A 10 mm bundle of laser fibre and hoses slides in and out of a boom on a robot's elbow, and this part leads it round the corner behind the boom. The datum lies in the boom foot's underside, 11 mm behind its middle, with x toward the boom's tip and y to the side. The bundle's axis is 14 mm up. It leaves the boom by its side, at y = 10, and passes near (−46, 28) at 42° to the boom's line, and must end up parallel to y, somewhere between x = −60 and −90. Beyond that it swings up to 45° any way. Don't bend it tighter than 30 mm. The foot's top is at 4.76 mm, with M4 threads at (−35, 52) and (−47, 72). A separate cap closes over the laid bundle from 14 mm up. The shop is dusty; 120 a year.

The bundle has to be laid in from above, so this is the lower half of a curved tube, open at the height of the bundle's axis. It bends through 37° on an 80 mm radius, well above the 30 mm allowed, and its mouth faces along y at x = −73.

The bore is 13 mm for a 10 mm bundle, so it slides without binding. At the mouth the wall flares through 45° on a 50 mm radius, and the swinging bundle lies on a curve instead of an edge. A tube that ended square toward the boom would leave the bundle 42° to turn from there, and a pull would draw the sliding sleeve over its edge. So the bend stops at 53° to the boom's line, and the last 15 mm flare through 30° on a 30 mm radius. The cap's designer is asked for the same 37° bend and the same flare, as the bundle bears on both halves. A small round would not do, as the bundle could bend over it tighter than the 30 mm allowed. Pulled taut, the bundle makes only about 20° of its turn here and the rest at the boom's side, so 30° is enough. The flare hangs beside the foot, and with its 2.5 mm wall reaches 12.7 mm from the bundle's axis, which is 14 mm up, so it stays above the foot's underside.

A curved channel with a half trumpet at each end would be slow to mill, and 120 a year won't pay for a mould. Sintered PA12 needs no tool and is kind to a sliding sleeve. Walls are 2.5 mm. A solid pad, 9.24 mm thick, rests on the foot and takes both M4 screws beside the channel.

The part in FreeCAD (millimetres):

```python
"""Boom guide."""

import math
import FreeCAD as App
import Part
from FreeCAD import Vector

CLEAR = {3: 3.4, 4: 4.5, 5: 5.5, 6: 6.6, 8: 9, 10: 11, 12: 13.5, 16: 18}
SERVICE_T = 4.76
SLIDE_BORE = 13
SHELL_WALL = 2.5
LEAD_IN_X, LEAD_IN_Y, LEAD_IN_Z, LEAD_IN_R, LEAD_IN_ARC = 7, 88, 14, 80, 37  # the middle of the curved guide behind the boom, its radius and angle
LEAD_IN_SCREWS = [(-35, 52), (-47, 72)]
HORN_R = 50
HORN_FLARE = 45
LIP_R, LIP_FLARE = 30, 30  # the flare toward the boom, its radius and angle


def polar(r, angle):
    return r * math.cos(math.radians(angle)), r * math.sin(math.radians(angle))


def outline(circles):
    """The face inside a line drawn taut, counter-clockwise, round circles (x, y, r); a negative r bends it inward."""
    normals = [math.atan2(b[1] - a[1], b[0] - a[0]) - math.acos((a[2] - b[2]) / math.dist(a[:2], b[:2])) for a, b in zip(circles, circles[1:] + circles[:1])]

    def on(circle, angle):
        return Vector(circle[0] + circle[2] * math.cos(angle), circle[1] + circle[2] * math.sin(angle), 0)

    edges = []
    for k, circle in enumerate(circles):
        start, end = normals[k - 1], normals[k]
        sweep = (end - start) % math.tau - (math.tau if circle[2] < 0 else 0)
        edges.append(Part.Arc(on(circle, start), on(circle, start + sweep / 2), on(circle, end)).toShape())
        edges.append(Part.LineSegment(on(circle, end), on(circles[(k + 1) % len(circles)], end)).toShape())
    return Part.Face(Part.Wire(edges))


def trumpet(plane, throat, r=HORN_R, flare=HORN_FLARE):
    """The lower half of a mouth that the fibre lies on as it swings, along the plane's normal."""
    def on(radius, angle):
        x, z = polar(radius, angle)
        return Vector(r + throat / 2 + x, 0, z)

    inner = r - SHELL_WALL
    wall = Part.Wire([
        Part.Arc(on(r, 180), on(r, 180 - flare / 2), on(r, 180 - flare)).toShape(),
        Part.LineSegment(on(r, 180 - flare), on(inner, 180 - flare)).toShape(),
        Part.Arc(on(inner, 180 - flare), on(inner, 180 - flare / 2), on(inner, 180)).toShape(),
        Part.LineSegment(on(inner, 180), on(r, 180)).toShape(),
    ])
    horn = Part.Face(wall).revolve(Vector(0, 0, 0), Vector(0, 0, 1), 180)
    return horn.transformed(plane.toMatrix())


def bent_rod(d):
    """The lower half of a round rod along the bend."""
    x = LEAD_IN_X - LEAD_IN_R
    left = Vector(x - d / 2, LEAD_IN_Y, LEAD_IN_Z)
    bottom = Vector(x, LEAD_IN_Y, LEAD_IN_Z - d / 2)
    right = Vector(x + d / 2, LEAD_IN_Y, LEAD_IN_Z)
    profile = Part.Wire([Part.Arc(left, bottom, right).toShape(), Part.LineSegment(right, left).toShape()])
    return Part.Face(profile).revolve(Vector(LEAD_IN_X, LEAD_IN_Y, 0), Vector(0, 0, 1), LEAD_IN_ARC)


block_z = SERVICE_T

upright = App.Rotation(Vector(1, 0, 0), -90)
mouth = App.Placement(Vector(LEAD_IN_X - LEAD_IN_R, LEAD_IN_Y, LEAD_IN_Z), upright)
x, y = polar(LEAD_IN_R, 180 + LEAD_IN_ARC)
boom_end = App.Placement(Vector(LEAD_IN_X + x, LEAD_IN_Y + y, LEAD_IN_Z), App.Rotation(Vector(0, 0, 1), 180 + LEAD_IN_ARC) * upright)  # faces along the bundle, toward the boom

# the pad, which ends short of the flare
pad = outline([(*LEAD_IN_SCREWS[0], 7), (*LEAD_IN_SCREWS[1], 7), *((LEAD_IN_X + x, LEAD_IN_Y + y, 2) for x, y in (polar(LEAD_IN_R - 3, a) for a in (185, 180 + LEAD_IN_ARC - 8)))])
half = pad.translated(Vector(0, 0, block_z)).extrude(Vector(0, 0, LEAD_IN_Z - block_z))

half = half.fuse(bent_rod(SLIDE_BORE + 2 * SHELL_WALL)).removeSplitter()
half = half.cut(bent_rod(SLIDE_BORE))
half = half.fuse(trumpet(mouth, SLIDE_BORE))
half = half.fuse(trumpet(boom_end, SLIDE_BORE, LIP_R, LIP_FLARE)).removeSplitter()

for x, y in LEAD_IN_SCREWS:
    half = half.cut(Part.makeCylinder(CLEAR[4] / 2, 4 * LEAD_IN_Z, Vector(x, y, -2 * LEAD_IN_Z)))

result = half
Part.show(result)
```
